White outer shell of a penguin-like desk phone holder, with a slightly raised wing on each side. Datum: vertical axis, desk z = 0, front toward -y.

- Frame: band top at z 21.2, radius 38.3, with a centring spigot of 36.7 mm radius inside. A black tongue fills an arch 22 mm wide, top at z 47.3, that flares to 38 mm at the band. The tongue's lap runs on 1.2 mm behind the shell's edge, 1.1 mm below the skin.
- Spacer sleeves end at z 56, x ±19.5, y ±22; 2 mm screws rise through them to z 61.2.
- Phone cradle on top: 53.6 mm across, seated at z 64.8. Pilot holes at (13.8, 13) and (-13.8, -13), opening at z 65.9; 2.6 mm pegs at the other two corners.
- Battery below: top at z 59, with 4 mm of soft foam on it. No screw head may reach it.
- Rear: charging plug 12.35 × 6.5 at z 28, button 10 × 7 at z 39.
- Load: 100 N on the cradle.
- No visible screws; 50,000 a year.

A smooth white skin at this volume means moulded ABS, 2 mm thick. The flank is one arc of 300 mm radius, from 38.8 mm at the rim to 36.3 mm at z 54. The flank so narrows upward and leaves the mould easily, but the wings' lower edges stand up to 0.9 mm proud and would catch. A slide on each side must form the wings, and a third the rear openings. A round shoulder leads to the crown.

Each wing is the same skin moved 1.2 mm forward. It stands proud toward the front and fades out at the flank. The inside doesn't follow it, so the wall grows to 2.9 mm at the wing's front edge and may sink a little there.

Four slim bosses, 3.9 mm across, end at z 56. The screws get 5.2 mm of thread, and each pilot hole ends aslant so that 1.6 mm of skin is left above it.

The cradle sits in a recess. Its screw heads are sunk in cups and end 0.1 mm above the ceiling at z 62.8, clear of the battery. The foam is lightly squeezed against that ceiling.

The rear openings are 13 × 7 mm for the plug and 10.4 × 7.4 mm for the button.

The part in build123d (millimetres):

```python
"""Dome."""

import functools
import math
from build123d import *

WALL = 2.0
DRAFT = 1.0
RIB_DRAFT = 0.6
GAP = 0.1  # between mouldings that meet
LEAD_IN = 0.3
PILOT_D = 1.6
CLEAR_D = 2.3
BOSS_D = 4.4
SEAM_Z = 17.0
SEAM_GAP = 0.6
RIM_Z = 21.2
UNDER_Z = SEAM_Z + SEAM_GAP
FLOOR_Z = UNDER_Z + WALL
SPIGOT_R = 35.3
LAP_W, LAP_T = 1.2, 1.0  # half lap round the tongue
PILLAR_X = 19.5
PILLAR_Y = 22.0
RIM_R, WAIST_R, WAIST_Z, FLANK_ARC, CROWN_R, CROWN_Z = 38.8, 36.3, 54.0, 300.0, 26.8, 66.0
DECK_Z, CROWN_PLAY, SPRUE_D, SPRUE_AT = 64.8, 0.25, 3.5, (0, -12.0)
DOME_BOSS_D, DOME_BOSS_Z, PILOT_SKIN = 3.9, 56.0, 1.6  # each pilot ends aslant, under an even skin
DECK_CUP_D, DECK_CUP_Z, CRADLE_SCREW_Z = 7.0, 65.9, 64.6  # sink the heads above the ceiling, away from the cell
LENS_Z, ARCH_R, ARCH_FLARE = 36.3, 11.0, 8.0
WING_PROUD, WING_RAMP, WING_ANGLE, WING_STEPS = 1.2, 34, 65, 40
WING = [(100, 58.5), (80, 57), (62, 53), (48, 46.7), (39, 39.5), (36.5, 34), (39.5, 29.5), (47, 26.6), (62, 24.8), (80, 23.8), (100, 23.4)]  # degrees from the front, height
USB_Z, USB_OPENING = 28.0, (13.0, 7.0)  # takes a USB-C plug's body of 12.35 x 6.5
BUTTON_Z, BUTTON_SIZE, BUTTON_PLAY = 39.0, (10.0, 7.0), 0.2
CRADLE_BOSS_AT = (13.8, 13.0)
CRADLE_PEG_D = 2.6


def tan(degrees):
    return math.tan(math.radians(degrees))


def polar(radius, degrees):
    return radius * math.cos(math.radians(degrees)), radius * math.sin(math.radians(degrees))


def corners(x, y):
    return [(x, y), (-x, y), (-x, -y), (x, -y)]


WING_WAY = Vector(*polar(1, WING_ANGLE - 90))
PILLARS = corners(PILLAR_X, PILLAR_Y)
CRADLE_SCREWS, CRADLE_PEGS = corners(*CRADLE_BOSS_AT)[::2], corners(*CRADLE_BOSS_AT)[1::2]


def post(d, z_tip, z_root, at=(0, 0), draft=RIB_DRAFT):
    """A boss or a core pin: d across at its tip, and wider by its draft toward its root."""
    height = abs(z_root - z_tip)
    way = Plane((*at, z_tip), x_dir=(1, 0, 0), z_dir=(0, 0, z_root - z_tip))
    if not draft:
        return Solid.make_cylinder(d / 2, height, way)
    return Solid.make_cone(d / 2, d / 2 + height * tan(draft), height, way)


def mouth(d, z, way, at=(0, 0), size=LEAD_IN):
    """The lead-in of a bore that runs from z the given way."""
    return post(d - 2 * GAP, z + way * (size + GAP), z - way * GAP, at, 45)


def facing(side, y, z=0.0, x=0.0):
    """An upright plane y from the vertical axis that looks outward: -1 at the front, 1 at the back."""
    return Plane((x, side * y, z), x_dir=(-side, 0, 0), z_dir=(0, side, 0))


def skin_arcs():
    """Centre and radius of the flank's arc and of the shoulder's."""
    rim, waist, crown = Vector(RIM_R, RIM_Z), Vector(WAIST_R, WAIST_Z), Vector(CROWN_R, CROWN_Z)
    chord = waist - rim
    flank = (rim + waist) / 2 + Vector(-chord.Y, chord.X).normalized() * math.sqrt(FLANK_ARC**2 - chord.length**2 / 4)
    inward = (flank - waist).normalized()
    radius = (crown - waist).length**2 / (2 * (crown - waist).dot(inward))
    return (flank, FLANK_ARC), (waist + inward * radius, radius)


def skin_r(z, inset=0.0):
    """Radius of the skin, or of a face that lies inset behind it, at height z."""
    centre, radius = skin_arcs()[z > WAIST_Z]
    return centre.X + math.sqrt((radius - inset)**2 - (z - centre.Y)**2)


@functools.cache
def skin(inset, z0, z1):
    """The solid inside that face, between two heights."""
    (flank, _), _ = skin_arcs()
    turn = Vector(WAIST_R, WAIST_Z) + (flank - Vector(WAIST_R, WAIST_Z)).normalized() * inset
    spot = lambda z: (skin_r(z, inset), z)
    stations = [spot(z0), (turn.X, turn.Y), spot(z1)] if z0 < WAIST_Z < z1 else [spot(z0), spot(z1)]
    with BuildPart() as p:
        with BuildSketch(Plane.YZ):
            with BuildLine():
                for a, b in zip(stations, stations[1:]):
                    ThreePointArc(a, spot((a[1] + b[1]) / 2), b)
                Polyline(spot(z1), (0, z1), (0, z0), spot(z0))
            make_face()
        revolve(axis=Axis.Z)
    return p.part


@functools.cache
def arch(grow):
    """The tongue's outline, flaring into the band, drawn through the front wall."""
    r = ARCH_R + grow
    nx, nz = polar(1, DRAFT)
    flare_z = RIM_Z + ARCH_FLARE
    flare_x = (r + ARCH_FLARE - (flare_z - LENS_Z) * nz) / nx
    top, knee = (r * nx, LENS_Z + r * nz), (flare_x - ARCH_FLARE * nx, flare_z - ARCH_FLARE * nz)
    with BuildPart() as p:
        with BuildSketch(facing(-1, PILLAR_Y)):
            with BuildLine():
                RadiusArc((0, LENS_Z + r), top, r)
                Line(top, knee)
                RadiusArc(knee, (flare_x, RIM_Z), -ARCH_FLARE)
                Polyline((flare_x, RIM_Z), (flare_x, FLOOR_Z - 1), (0, FLOOR_Z - 1))
                mirror(about=Plane.YZ)
            make_face()
        extrude(amount=RIM_R - PILLAR_Y + WALL)
    return p.part


def wing_point(k, proud):
    """Step k along the wing's edge, where its ramp stands so proud of the skin."""
    unrolled = Edge.make_spline([Vector(math.radians(angle) * RIM_R, z) for angle, z in WING])
    along = unrolled.tangent_at(k / WING_STEPS)
    spot = unrolled.position_at(k / WING_STEPS) + Vector(-along.Y, along.X) * (proud / tan(WING_RAMP))
    return Vector(*polar(skin_r(spot.Y, -proud), math.degrees(spot.X / RIM_R) - 90), spot.Y)


def wing_outline(proud, reach=None):
    """The wing's edge at that height of its ramp; or that edge carried onto a plane so far from the axis."""
    points = [wing_point(k, proud) for k in range(WING_STEPS + 1)]
    if reach:
        points = [q - WING_WAY * (q.dot(WING_WAY) - reach) for q in points]
    return Wire([Edge.make_spline(points, parameters=list(range(len(points)))), Edge.make_line(points[-1], points[0])])


@functools.cache
def dome_outside():
    """The skin with both wings. A wing is the skin moved forward, so it fades out at the flank."""
    low, high = -WING_PROUD / 3, WING_PROUD
    ramp = Solid.make_loft([wing_outline(low, CROWN_R - WALL), wing_outline(low), wing_outline(high), wing_outline(high, RIM_R + 2 * WALL)], ruled=True)
    wing = ramp & skin(0, RIM_Z, CROWN_Z).moved(Location((0, -WING_PROUD, 0)))
    with BuildPart() as p:
        add(skin(0, RIM_Z, CROWN_Z))
        add(wing)
        add(wing.mirror(Plane.YZ))
    return p.part


@functools.cache
def dome_room():
    """All that is hollow under the dome: the room between its bosses, the arch with its lap, the pilot holes and the wells for the cradle's screws."""
    ceiling = DECK_Z - WALL
    with BuildPart() as p:
        add(skin(WALL, UNDER_Z, ceiling))
        add(arch(LAP_W + GAP) & skin(LAP_T, UNDER_Z, WAIST_Z))
        for at in PILLARS:
            add(post(DOME_BOSS_D, DOME_BOSS_Z, DECK_Z, at), mode=Mode.SUBTRACT)
            add(post(PILOT_D - GAP, DECK_Z, DOME_BOSS_Z - 1, at) & skin(PILOT_SKIN, UNDER_Z, DECK_Z - 1))
            add(mouth(PILOT_D, DOME_BOSS_Z, 1, at))
        for at in CRADLE_SCREWS:
            add(post(BOSS_D, CRADLE_SCREW_Z, ceiling - 1, at, DRAFT))
    return p.part


@functools.cache
def dome_top_cuts():
    """The cradle's recess round the stub of the sprue and the cups of its screws, with the holes for screws and pegs."""
    with BuildPart() as p:
        add(post(2 * (CROWN_R + CROWN_PLAY), DECK_Z, CROWN_Z + 1, draft=DRAFT))
        add(post(SPRUE_D, CROWN_Z, DECK_Z, SPRUE_AT, DRAFT), mode=Mode.SUBTRACT)
        for at in CRADLE_SCREWS:
            add(post(DECK_CUP_D, DECK_CUP_Z, DECK_Z, at, DRAFT), mode=Mode.SUBTRACT)
            add(post(CLEAR_D, CRADLE_SCREW_Z, CROWN_Z, at, DRAFT))
        for at in CRADLE_PEGS:
            add(post(CRADLE_PEG_D + 2 * GAP, DECK_Z - WALL, DECK_Z + 1, at, DRAFT))
            add(mouth(CRADLE_PEG_D + 2 * GAP, DECK_Z, -1, at))
    return p.part


@functools.cache
def dome_rear_cuts():
    """The openings for the charging plug and the button."""
    with BuildPart() as p:
        with BuildSketch(facing(1, SPIGOT_R - 1)):
            with Locations((0, USB_Z)):
                RectangleRounded(*USB_OPENING, WALL)
            with Locations((0, BUTTON_Z)):
                SlotOverall(*(size + 2 * BUTTON_PLAY for size in BUTTON_SIZE))
        extrude(amount=3 * WALL, taper=-DRAFT)
    return p.part


with BuildPart() as p:
    add(dome_outside())
    add(dome_room(), mode=Mode.SUBTRACT)
    add(arch(0), mode=Mode.SUBTRACT)
    add(dome_top_cuts(), mode=Mode.SUBTRACT)
    add(dome_rear_cuts(), mode=Mode.SUBTRACT)

result = p.part
```
